This piece carries a servo motor on its machine and holds the front bearing. Datum: mounting face, z toward the motor.

The machine has a 70 mm pilot bore, 3 mm deep or more, and four M6 threads on a 90 mm circle; its place is 80 mm square. The motor's frame starts at z 11 with a 72 mm bore and a 72 x 1 O-ring in a recess round it. Four M4 screws come from behind at (35.3, 20.8), repeated every 90°, their tips at z 5. A 2 mm dowel at (37.4, 13) enters the frame by 2.5.

The bearing is 40 mm across, z 3 to 15, and its outer ring must slide. A wave washer, 39.4 across, needs 1 mm in front of it and pushes with 88 N. The 17 mm shaft passes through; a pulley may come to z −3.5. Windings start at z 13.8.

Loads: 401 N radial at the bearing, 3.82 N m. We need 20,000 yearly.

At 20,000 a year, with a pilot, hub and ribs in one piece, this is a die casting in A380. Pilot, spigot and bearing seat are turned afterwards.

The plate is 8 mm thick, with 7 mm holes for the M6 screws. The pilot stands 3 mm high and its centre is sunk 0.5, so a pulley at z −3.5 runs clear. The shaft hole is 20 mm, 1.5 clear all round.

The bearing seat has 0.02 mm play, so the ring can slide under the washer. Its floor is at z 2, which leaves the washer its 1 mm. The hub ends at z 13.2, short of the windings. Pressure from 401 N on 40 x 9.4 mm is about 1 MPa.

Between hub and spigot the casting is hollowed to z 2.5, which avoids a thick mass. Eight ribs, 2.5 mm wide, tie hub to rim. Unused lobes are cored. The M4 threads hold the screws over 6 mm, 1.5 diameters.

The part in CadQuery (millimetres):

```python
"""Front flange."""

import math
import cadquery as cq

square = 80
lobe = 25.5  # half the width of a side face
barrel_r = 39  # floor of the corner reliefs
lobe_round, relief_round = 2, 2.5
draft = 1
core_draft = 3
lead_in = 0.5
small_lead_in = 0.3
fit = 0.04  # play of a turned spigot in its bore, on the diameter
screw_out, screw_along = 35.3, 20.8  # every lobe has a hole; M4 tie screws and plain cores (cover_holes) take turns
dowel_xy = (37.4, 13)
dowel_d = 2
dowel_seat_depth = 8.2
frame_at = 11
front_bearing_at = 3
plate, plate_round = 8, 5
pilot_d, pilot_high = 70, 3
bolt_circle, bolt_hole_d = 90, 7
groove_in, groove_out, groove_round = 17.5, 25, 1
shaft_hole_d, boss_sunk, boss_round = 20, 0.5, 1.2
front_hub_r, front_hub_top, front_floor, front_room_r = 23, 13.2, 2.5, 34.6
rib_wide, rib_top, rib_count = 2.5, 9.5, 8
lobe_core_d, side_core_d, side_core_xy = 5, 3, (37.2, 13.5)
cast_round, root_round = 1, 0.6
frame_bore = 72  # H6
spigot_long = 2.5
front_bearing = (17, 40, 12, 24.4, 24.9)
seat_play = 0.02
washer_room = 1


def polar(r, angle):
    return r * math.cos(math.radians(angle)), r * math.sin(math.radians(angle))


def turned(x, y, angle):
    return polar(math.hypot(x, y), math.degrees(math.atan2(y, x)) + angle)


def slope(angle):
    return math.tan(math.radians(angle))


tie_holes = [turned(screw_out, screw_along, 90 * k) for k in range(4)]
cover_holes = [turned(screw_along, screw_out, 90 * k) for k in range(4)]
bolt_holes = [polar(bolt_circle / 2, 45 + 90 * k) for k in range(4)]
side_cores = [turned(side_core_xy[0], side * side_core_xy[1], 90 * k) for k in range(4) for side in (1, -1)][1:]  # the first place is the dowel's
spigot_r = (frame_bore - fit) / 2


def body_section():
    """Square with its corners relieved for the mounting bolts, which leaves eight lobes."""
    return (
        cq.Sketch()
        .rect(square, 2 * lobe)
        .rect(2 * lobe, square)
        .circle(barrel_r)
        .clean()
        .vertices()
        .filter(lambda v: v.Center().Length > square / 2)
        .fillet(lobe_round)
        .reset()
        .vertices()
        .filter(lambda v: abs(v.Center().Length - barrel_r) < 0.01)
        .fillet(relief_round)
        .reset()
    )


def half_section(points):
    """An outline of (r, z) to revolve; a third number rounds that corner."""
    outline = [p[:2] for p in points]
    section = cq.Sketch().polygon(outline + outline[:1])
    for r, z, radius in (p for p in points if len(p) == 3):
        section = section.reset().vertices(cq.selectors.NearestToPointSelector((r, z, 0))).fillet(radius)
    return cq.Workplane("XZ").placeSketch(section.reset())


def blind_hole(d, deep, angle=118):
    """A blind hole with its point, from z = 0 downward."""
    return half_section([(0, 0), (d / 2, 0), (d / 2, -deep), (0, -deep - d / 2 / slope(angle / 2))]).revolve()


drilled = True

seat_r, seat_floor = (front_bearing[1] + seat_play) / 2, front_bearing_at - washer_room
spigot_top = frame_at + spigot_long
groove_lean, pocket_lean = pilot_high * slope(10), (spigot_top - front_floor) * slope(2 * draft)

flange = (
    cq.Workplane("XY", origin=(0, 0, plate))
    .placeSketch(cq.Sketch().rect(square, square).vertices().fillet(plate_round).reset())
    .extrude(-plate, taper=draft)
)
lobes = (
    cq.Workplane("XY", origin=(0, 0, plate))
    .placeSketch(body_section())
    .extrude(frame_at - plate, taper=draft)
)
flange = flange.union(lobes)

# pilot, spigot and bearing hub
flange = flange.union(half_section([
    (0, -pilot_high), (pilot_d / 2 - lead_in, -pilot_high), (pilot_d / 2, lead_in - pilot_high), (pilot_d / 2, plate),
    (spigot_r, plate), (spigot_r, spigot_top - small_lead_in), (spigot_r - small_lead_in, spigot_top),
    (0, spigot_top)]).revolve())

# groove and sunk boss in the pilot's face
flange = flange.cut(half_section([
    (0, -plate), (0, boss_sunk - pilot_high), (groove_in - groove_lean, boss_sunk - pilot_high, boss_round), (groove_in, 0, groove_round),
    (groove_out - groove_lean, 0, groove_round), (groove_out, -pilot_high, groove_round), (pilot_d / 2, -pilot_high), (pilot_d / 2, -plate)]).revolve())

# hollow between hub and spigot, against a thick mass
flange = flange.cut(half_section([
    (0, spigot_top), (0, front_hub_top), (front_hub_r, front_hub_top), (front_hub_r + pocket_lean, front_floor, cast_round),
    (front_room_r - pocket_lean, front_floor, cast_round), (front_room_r, spigot_top)]).revolve())
ribs = (
    cq.Workplane("XY", origin=(0, 0, front_floor))
    .polarArray((front_hub_r + front_room_r) / 2, 0, 360, rib_count)
    .rect(front_room_r - front_hub_r + 1, rib_wide)
    .extrude(rib_top - front_floor, taper=core_draft)
)


def at_rib_root(edge):
    """Where a rib's sides meet the floor and the walls of the hollow."""
    c = edge.Center()
    return (
        front_floor - 0.1 < c.z < rib_top - 0.1
        and front_hub_r < math.hypot(c.x, c.y) < front_room_r
        and edge.geomType() != "CIRCLE"
    )


flange = flange.union(ribs).edges().filter(at_rib_root).fillet(root_round)

# the lobes are cored out
cores = (
    cq.Workplane("XY", origin=(0, 0, frame_at))
    .pushPoints(cover_holes)
    .circle(lobe_core_d / 2)
    .pushPoints(side_cores)
    .circle(side_core_d / 2)
    .extrude(front_floor - frame_at, taper=core_draft)
)
flange = flange.cut(cores)

# shaft hole and bearing seat
flange = flange.cut(half_section([
    (0, -pilot_high), (shaft_hole_d / 2, -pilot_high), (shaft_hole_d / 2, seat_floor), (seat_r, seat_floor),
    (seat_r, front_hub_top - lead_in), (seat_r + lead_in, front_hub_top), (0, front_hub_top)]).revolve())

if drilled:
    top = cq.Workplane("XY", origin=(0, 0, frame_at))
    flange = flange.copyWorkplane(top).pushPoints(bolt_holes).hole(bolt_hole_d)
    flange = flange.copyWorkplane(top).pushPoints(tie_holes).hole(4)  # M4
    flange = flange.cut(blind_hole(dowel_d, dowel_seat_depth).translate((*dowel_xy, frame_at)))

result = flange
```
